- End plate on the mouth of a square guide tube that stands on its corner. A beam slides out through it.
- Datum: the beam's axis and the tube's front end.
- Tube: 180 mm square, wall 5. Its slide pads are fitted through the mouth.
- Beam: 150 mm square, also on its corner.
- Below the tube, the plate's rear face holds the two lugs of the beam's cylinder. The cylinder's line is 160 under the axis. The lugs are 54 high and 51 wide over both.
- Load: 26 kN along that line, pulling or pushing.
- Concrete splashes; 40 a year.

The plate does two jobs: it stiffens the mouth and gives the cylinder its anchor. Its opening is a square of 172.5 mm on its corner, slightly larger than the tube's 170 mm inside. Pads and beam therefore pass without meeting an edge, while the plate still covers most of the tube's wall for the weld.

Below, it runs down to 200 under the axis so that the lugs' whole height is backed. It narrows to 90 there.

The cylinder's line is only 37 mm under the tube's rounded lowest corner. There 26 kN bends the plate, 171 wide and 20 thick, with 0.96 kN m, or about 84 MPa by a rough sum. S355 of this thickness yields at 345. The sum spreads the bending evenly, while the tube holds the plate first at its corner, where the stress is higher, so the plate needs a wide reserve. At 10 thick it would be too weak: the same sum gives about 340 MPa, only 4% under the 355 of thinner S355. This spot also gets checked in the load test. When the beam runs out, the cylinder pulls the plate on the tube's lowest corner but levers it off higher up; when the beam runs in, it pushes the plate off that corner. So the weld runs all round and carries load both ways. Laser-cut, welded, painted.

The model, in build123d:

```python
"""Cradle collar. The origin lies on the beam's axis, 550 behind the tube's front end; y points forward, z up."""

import math
from build123d import *

CUT = Mode.SUBTRACT


def polar(r, angle, centre=(0, 0)):
    return centre[0] + r * math.cos(math.radians(angle)), centre[1] + r * math.sin(math.radians(angle))


CRADLE_ENDS = (-250, 550)


def across(y):
    """Sketch in x, z; it extrudes aft."""
    return Plane.XZ.offset(-y)


def outline(plane, *corners):
    """A closed sketch through corners (u, v) or (u, v, radius)."""
    with BuildSketch(plane) as sketch:
        Polygon(*[c[:2] for c in corners], align=None)
        for u, v, radius in (c for c in corners if len(c) == 3 and c[2]):
            fillet(sketch.vertices().sort_by_distance((u, v, 0))[0], radius)
    return sketch.sketch


with BuildPart() as part:
    front = across(CRADLE_ENDS[1] + 20)  # the rear face lies on the tube's end
    extrude(outline(front, (0, 150, 20), (-150, 0, 20), (-45, -200, 15), (45, -200, 15), (150, 0, 20)), amount=20)
    extrude(outline(front, *[(*polar(122, 90 * k), 5) for k in range(4)]), amount=20, mode=CUT)

result = part.part
```
